- Closes the left end of a rodless air cylinder and carries it on the machine; 10,000 a year.
- Datums: tube's end face (out), middle plane (across, rear positive), mounting face (up).
- Tube: 32 wide; bore 16, 14 up; air passages 3 wide at ±10.5 across, 7 up; M3 threads at ±9/22.7 and 0/3.2; dowel hole 2.5 at 5.2/4.
- The piston stops 8 inside the tube.
- Machine screws: 16.5 out, ±15 across, M3 from above or M5 from below.
- M5 fittings with 8 mm seats: two on the rear side, two on the end. One of each serves the bore and front passage, the others the rear passage.
- It takes a hollow 5 mm cushion boss on the bore's axis, an M4 x 0.5 throttle needle, and the ends of a 6.8 mm belt and a 9 mm dust band, clamped from above.
- Proof 1.2 MPa, 309 N off the tube: 241 N from the bore, and 34 N from each air passage out to its 6 mm O-ring seat; 118 N on the feet.

Air ways cross in a block only 20 mm long, so the metal must be tight. Zinc die casting gives that, and casts the pockets, screw holes and belt window in one shot.

A 15.95 mm spigot reaches 8 mm into the bore, where it centres the head and stops the piston. Its groove leaves 1.2 mm for a 1.5 mm O-ring, a squeeze of 20%. Three M3 screws hold it against the 309 N, of which the lowest takes 162 N, and a dowel sets the angle.

The upper side port runs across into the gallery behind the boss and on to the front passage. The lower one meets the rear passage. A pressed ball closes the one air way that is drilled from underneath.

The rear side has no draft, so the fittings seat squarely; the top and the front side have 1°. The window widens outward by 0.7° a side. Above it the roof is raised to 27.8 mm, which leaves about 2.3 mm of thread for the M2.5 clamping screws.

The model, in build123d:

```python
"""Left head.

x = 0 is the tube's end face, and out is -X; the rear is +Y, and the mounting face is z = 0.
s is -1 for this head, and 1 for the right one.
"""

from collections import namedtuple
from math import cos, radians, sin, sqrt, tan
from build123d import *

BORE = 16
AXIS_Z = 14  # the bore's axis above the base
DRILL_POINT = 118
HEAD_L, HEAD_W, HEAD_H = 20, 37, 27
HEAD_EDGE_R, HEAD_DRAFT, CORE_DRAFT = 0.5, 1, 1.5
CROWN_H, CROWN_W = 27.8, 15.4
VALLEY_Y, VALLEY_Z, VALLEY_EDGE_Y = 8.5, 26.5, 9.6  # a groove along each foot of the crown
MOUNT_IN, MOUNT_PITCH = 3.5, 30  # base holes: from the end face, and apart; for M3 from above
MOUNT_D, MOUNT_CBORE_D, MOUNT_CBORE_DEPTH = 3.5, 6, 3
MOUNT_THREAD, MOUNT_THREAD_DEPTH = 5, 10  # M5 x 0.8 from below
TIE_PLACES = [(-9, 22.7), (9, 22.7), (0, 3.2)]  # y, z of the head screws
TIE_CLEAR_D = 3.4
TIE_CBORE_D = 5.8
TIE_CBORE_DEPTH = 3.5
TIE_CORE_D, TIE_CORE_DEPTH = 4.2, 13  # the holes are cored wider from the tube's side
DOWEL_D, DOWEL_L, DOWEL_AT = 2.5, 8, (5.2, 4)  # clocks each head on the tube
DOWEL_TIGHT_D = 2.48
SET_PLACES = [(4.5, -2.6), (4.5, 2.6), (15, 0)]  # from the tube's end, and y
SET_THREAD = 2.5
WINDOW_W, WINDOW_TOP, WINDOW_DRAFT = 9.6, 25.2, 0.7  # way for belt, clamp and band
SPIGOT_D, SPIGOT_L, SPIGOT_LEAD = 15.95, 8, 0.6
GASKET_AT, GASKET_GROOVE_D, GASKET_GROOVE_W = 5, 13.6, 2
FRONT_POCKETS = [((2.6, 12.4), (-17, -14), 16), ((2, 7.6), (-7.1, -3.9), 17), ((14.5, 18.4), (-11, -4.3), 17)]
HEAD_POCKETS = {-1: [*FRONT_POCKETS, ((8.5, 12.4), (7, 16.5), 2.8)], 1: [*FRONT_POCKETS, ((10.2, 18.3), (4.6, 10.8), 9.4)]}
HEAD_POCKET_R, HEAD_POCKET_FLOOR_R = 1, 0.6
CORING_D, CORING_DEPTH, CORING_AT = 4.5, 7, (-10.6, 16.8)  # cores the plain side, from the face that the tube covers
DISH_D, DISH_DEPTH = 12, 0.5  # lets air onto a piston that has landed
PORT_THREAD, PORT_DEPTH, PORT_LEAD_D = 5, 6.8, 5.6  # ports M5 x 0.8, ISO 16030: each has a flat, square seat of 8 for its gasket
UPPER_PORT, LOWER_PORT = (11, 16.5), (6, 7.2)  # side ports: from the tube's end, and z
CENTRE_PORT_Z = 11
SECOND_PORT = {1: (9, 14), -1: (8, 8)}  # y, z on the end face: 1 is the right head, -1 this one
SECOND_PORT_END = {1: 10.5, -1: 6.5}  # where it meets its side port, from the tube's end
PASSAGE_D, PASSAGE_Y, PASSAGE_Z = 3, 10.5, 7
RING_SEAT_D = 6
RING_SEAT_DEPTH = 0.8
GALLERY_D, GALLERY_END = 4, {1: 7, -1: 13}  # on the bore's axis
LINK_D, LINK_SLOPE = 2.5, 10  # rises from the right head's lower port to its centre port
CROSS_D, RISER_D = 3, 2.8  # from the upper port to the front passage
BALL_D, BALL_SEAT_D, BALL_SEAT_DEPTH = 3, 2.97, 3.5
BOSS_D = 5
BOSS_IN = 6
BOSS_LEAD = 0.3
BLEED_D, BLEED_Y = 1.5, 4.8  # from the chamber to the needle
NEEDLE_AT = 4  # from the tube's end
RETAINER_D = 6
RETAINER_DEPTH = 1.4
NEEDLE_BORE = 5
NEEDLE_BORE_DEPTH = 7.2
NEEDLE_LEAD_D = 5.5
NEEDLE_THREAD, NEEDLE_PITCH, NEEDLE_THREAD_DEPTH = 4, 0.5, 13.5  # M4 x 0.5
NEEDLE_ROOM_DEPTH, NEEDLE_SEAT_D = 14.6, 2
BELT_W = 6.8
PITCH = {2.5: 0.45, 3: 0.5, 4: 0.7, 5: 0.8}
X, Y, Z = Vector(1, 0, 0), Vector(0, 1, 0), Vector(0, 0, 1)
UP = (Align.CENTER, Align.CENTER, Align.MIN)
DOWN = (Align.CENTER, Align.CENTER, Align.MAX)


def bore_z(y, d=BORE):
    """Height of a circle about the bore's axis, y off the middle."""
    return AXIS_Z + sqrt(d * d / 4 - y * y)


def point_length(d):
    return d / 2 / tan(radians(DRILL_POINT / 2))


def both_sides(half):
    return half + [(-y, *rest) for y, *rest in reversed(half) if y]


def outline(corners, mode=Mode.ADD):
    """A polygon in the open sketch; a third number rounds that corner."""
    with BuildSketch(mode=Mode.PRIVATE) as shape:
        Polygon(*[c[:2] for c in corners], align=None)
        for r in {c[2] for c in corners if len(c) == 3}:
            spots = [Vector(*c[:2]) for c in corners if c[2:] == (r,)]
            fillet([v for v in shape.vertices() if Vector(v) in spots], r)
    add(shape.sketch, mode=mode)


def half_section(points, plane=Plane.XZ):
    """What a revolve turns: radius and height about Z, or length and radius about X."""
    with BuildSketch(plane) as section:
        outline(points)
    return section.sketch


LIP_Z = bore_z(BELT_W / 2)
WINDOW_FLOOR = LIP_Z - 0.2
Drilling = namedtuple("Drilling", "name at along d depth lead thread pitch thread_depth ream ream_depth flat", defaults=(0, 0, 0, 0, 0, 0, False))


def tapped(name, at, along, thread, thread_depth, depth=0, lead=0, pitch=0):
    pitch = pitch or PITCH[thread]
    return Drilling(name, at, along, round(thread - pitch, 2), depth or thread_depth + 2 * pitch, lead, thread, pitch, thread_depth)


def counterbore(name, at, along, d, depth, lead=0):
    return Drilling(name, at, along, d, depth, lead, flat=True)


def dowel_hole(at, along, d, depth, **reamed):
    return [Drilling("dowel lead-in", at, along, DOWEL_D + 0.5, 0.2), Drilling("dowel", at, along, d, depth, **reamed)]


def drill(holes):
    """Cuts the holes from the open part, each as one revolved profile."""
    for hole in holes:
        r = hole.d / 2
        mouth, deep = (hole.thread or hole.ream or hole.d) / 2, hole.thread_depth or hole.ream_depth
        points = [(0, 0), *([(hole.lead / 2, 0), (mouth, hole.lead / 2 - mouth)] if hole.lead else [(mouth, 0)])]
        points += [(mouth, deep), (r, deep)] if deep else []
        points += [(r, hole.depth), (0, hole.depth + (0 if hole.flat else point_length(hole.d)))]
        across = X if abs(hole.along.X) < 0.5 else Z
        plane = Plane(hole.at, x_dir=across, z_dir=across.cross(hole.along))
        revolve(half_section(points, plane), Axis(hole.at, hole.along), mode=Mode.SUBTRACT)


def head_holes(s):
    """The rear passage and the lower ports serve the right chamber; the front passage and the upper ports the left one."""
    end, side, inward = s * HEAD_L, HEAD_W / 2, -s * X
    mounts = [(s * (HEAD_L - MOUNT_IN), k * MOUNT_PITCH / 2) for k in (-1, 1)]
    upper, lower, needle = (s * UPPER_PORT[0], side, UPPER_PORT[1]), (s * LOWER_PORT[0], side, LOWER_PORT[1]), (s * NEEDLE_AT, side, AXIS_Z)
    port = lambda name, at, along, depth: tapped(name, at, along, PORT_THREAD, PORT_DEPTH, depth, PORT_LEAD_D)
    holes = [
        *[tapped("base threads", (x, y, 0), Z, MOUNT_THREAD, MOUNT_THREAD_DEPTH) for x, y in mounts],
        *[Drilling("base holes", (x, y, HEAD_H), -Z, MOUNT_D, HEAD_H - MOUNT_THREAD_DEPTH) for x, y in mounts],
        *[counterbore("base counterbores", (x, y, HEAD_H), -Z, MOUNT_CBORE_D, MOUNT_CBORE_DEPTH) for x, y in mounts],
        *[tapped("set screws", (s * x, y, CROWN_H), -Z, SET_THREAD, CROWN_H - WINDOW_TOP + 1, CROWN_H - WINDOW_TOP + 1.7, SET_THREAD + 0.4) for x, y in SET_PLACES],
        *[counterbore("head screw counterbores", (end, y, z), inward, TIE_CBORE_D, TIE_CBORE_DEPTH) for y, z in TIE_PLACES],
        Drilling("front passage", (0, -PASSAGE_Y, PASSAGE_Z), -inward, PASSAGE_D, UPPER_PORT[0] + 0.5),
        Drilling("rear passage", (0, PASSAGE_Y, PASSAGE_Z), -inward, PASSAGE_D, LOWER_PORT[0] + 0.5),
        *dowel_hole((0, *DOWEL_AT), -inward, DOWEL_D - 0.2, DOWEL_L / 2 + 0.7, ream=DOWEL_TIGHT_D, ream_depth=DOWEL_L / 2),
        *[counterbore("O-ring seats", (0, y, PASSAGE_Z), -inward, RING_SEAT_D, RING_SEAT_DEPTH) for y in (-PASSAGE_Y, PASSAGE_Y)],
        port("centre port", (end, 0, CENTRE_PORT_Z), inward, HEAD_L - NEEDLE_AT),
        port("second end port", (end, *SECOND_PORT[s]), inward, HEAD_L - SECOND_PORT_END[s]),
        port("upper port", upper, -Y, side - SECOND_PORT[s][0] if s > 0 else side + 1),
        port("lower port", lower, -Y, side - PASSAGE_Y + 1),
        Drilling("cross way", upper, -Y, CROSS_D, side + PASSAGE_Y - 1),
        Drilling("riser and ball seat", (upper[0], -PASSAGE_Y, 0), Z, RISER_D, UPPER_PORT[1] - 0.5, BALL_D + 0.5, ream=BALL_SEAT_D, ream_depth=BALL_SEAT_DEPTH),
        counterbore("retainer seat", needle, -Y, RETAINER_D, RETAINER_DEPTH),
        Drilling("O-ring lead-in", needle, -Y, NEEDLE_LEAD_D, RETAINER_DEPTH + 0.3),
        Drilling("needle bore", needle, -Y, NEEDLE_BORE - 0.2, NEEDLE_BORE_DEPTH + 0.6, ream=NEEDLE_BORE, ream_depth=NEEDLE_BORE_DEPTH),
        tapped("needle thread", needle, -Y, NEEDLE_THREAD, NEEDLE_THREAD_DEPTH, NEEDLE_ROOM_DEPTH, pitch=NEEDLE_PITCH),
        Drilling("needle seat", needle, -Y, NEEDLE_SEAT_D, side - 1.2),
        Drilling("bleed", (-s * (SPIGOT_L - DISH_DEPTH), BLEED_Y, AXIS_Z), -inward, BLEED_D, SPIGOT_L - DISH_DEPTH + NEEDLE_AT - 0.6),
    ]
    if s > 0:  # it passes through the middle of the port's thread
        along = Vector(0, -cos(radians(LINK_SLOPE)), sin(radians(LINK_SLOPE)))
        holes.append(Drilling("link", Vector(lower) - Z * PORT_DEPTH / 2 * tan(radians(LINK_SLOPE)), along, LINK_D, side))
    return holes


def head_block(s, inner=0, under=0):
    """The head's outside, widest at the die's parting just inside the end face. The port side has no draft; inner and under add stock."""
    def section(x):
        draft = (HEAD_L - HEAD_EDGE_R - x) * tan(radians(HEAD_DRAFT))
        base, top, r = (draft - under if under else 0), HEAD_H - draft, HEAD_EDGE_R + 0.1
        plain, ported = draft - HEAD_W / 2, HEAD_W / 2
        crown = both_sides([(VALLEY_EDGE_Y, top), (VALLEY_Y, VALLEY_Z - draft), (CROWN_W / 2, CROWN_H - draft)])
        with BuildSketch(Plane.YZ.offset(s * x)) as sketch:
            outline([(ported, base), (ported, top, r), *crown, (plain, top, r), (plain, base)])
        return sketch.sketch

    with BuildPart() as block:
        loft([section(-inner), section(HEAD_L - HEAD_EDGE_R)], ruled=True)
        extrude(section(HEAD_L - HEAD_EDGE_R), HEAD_EDGE_R, dir=s * X)
        rim = block.faces().sort_by(Axis.X)[-1 if s > 0 else 0].edges()
        fillet(rim.filter_by(lambda e: e.center().Z > 1), HEAD_EDGE_R - 0.05)
    return block.part


def head_pocket(s, xs, ys, depth, below=1):
    grow = below * tan(radians(CORE_DRAFT))
    with BuildPart() as pocket:
        with BuildSketch(Plane.XY.offset(-below)):
            with Locations((s * sum(xs) / 2, sum(ys) / 2)):
                Rectangle(xs[1] - xs[0] + 2 * grow, ys[1] - ys[0] + 2 * grow)
        extrude(amount=depth + below, taper=CORE_DRAFT)
        fillet(pocket.edges().group_by(Axis.Z)[1], HEAD_POCKET_R)
        fillet(pocket.edges().group_by(Axis.Z)[-1], HEAD_POCKET_FLOOR_R)
    return pocket.part


def head_coring(s, outside=1):
    slope = tan(radians(CORE_DRAFT))
    with BuildPart() as coring:
        with Locations(Plane((-s * outside, *CORING_AT), z_dir=s * X)):
            Cone(CORING_D / 2 + outside * slope, CORING_D / 2 - CORING_DEPTH * slope, outside + CORING_DEPTH, align=UP)
        fillet(coring.edges().filter_by(GeomType.CIRCLE).sort_by(SortBy.RADIUS)[0], HEAD_POCKET_R)
    return coring.part


def screw_way(s, y, z, from_tube):
    """One part of a head screw's hole, which is cast with draft from both faces."""
    d, way, length = (TIE_CORE_D, -s, TIE_CORE_DEPTH + 1) if from_tube else (TIE_CLEAR_D, s, HEAD_L - TIE_CORE_DEPTH + 1)
    with BuildPart() as hole:
        with Locations(Plane((s * TIE_CORE_DEPTH, y, z), z_dir=way * X)):
            Cone(d / 2, d / 2 + length * tan(radians(CORE_DRAFT)), length, align=UP)
    return hole.part


def window(s, start=0, end=HEAD_L):
    """The way for belt, clamp and band. Its floor carries on the bore's curve, and it widens outward."""
    def section(x):
        grow = x * tan(radians(WINDOW_DRAFT))
        with BuildSketch(Plane.YZ.offset(s * x)) as sketch:
            outline(both_sides([(WINDOW_W / 2 + grow, WINDOW_FLOOR - grow, HEAD_EDGE_R), (WINDOW_W / 2 + grow, WINDOW_TOP + grow, HEAD_EDGE_R)]))
            with Locations((0, AXIS_Z)):
                Circle(BORE / 2 - grow, mode=Mode.SUBTRACT)
        return sketch.sketch

    with BuildPart() as way:
        loft([section(start), section(end)], ruled=True)
    return way.part


s = -1

r, groove = SPIGOT_D / 2, (GASKET_AT - GASKET_GROOVE_W / 2, GASKET_AT + GASKET_GROOVE_W / 2)
seat = SPIGOT_L - DISH_DEPTH
spigot = [(0, 0), (0, r), (groove[0], r), (groove[0], GASKET_GROOVE_D / 2), (groove[1], GASKET_GROOVE_D / 2), (groove[1], r),
          (SPIGOT_L - SPIGOT_LEAD, r), (SPIGOT_L, r - SPIGOT_LEAD), (SPIGOT_L, DISH_D / 2), (seat, DISH_D / 2), (seat, 0)]
low_y, low_z = TIE_PLACES[2]
with BuildPart() as part:
    add(head_block(s))
    revolve(half_section([(-s * x, AXIS_Z + radius) for x, radius in spigot]), Axis((0, 0, AXIS_Z), X))
    add([head_coring(s), *(head_pocket(s, *pocket) for pocket in HEAD_POCKETS[s])], mode=Mode.SUBTRACT)
    for from_tube in (True, False):
        add([screw_way(s, y, z, from_tube) for y, z in TIE_PLACES], mode=Mode.SUBTRACT)
    add(window(s), mode=Mode.SUBTRACT)
    drill([Drilling("gallery", (-s * seat, 0, AXIS_Z), s * X, GALLERY_D, seat + GALLERY_END[s], BOSS_D + 2 * BOSS_LEAD, ream=BOSS_D, ream_depth=BOSS_IN)])
    drill(head_holes(s))
    with Locations((s * (HEAD_L - TIE_CBORE_DEPTH / 2), low_y, low_z)):  # the lowest counterbore is open downward
        Box(TIE_CBORE_DEPTH, TIE_CBORE_D, low_z, align=DOWN, mode=Mode.SUBTRACT)

result = part.part
```
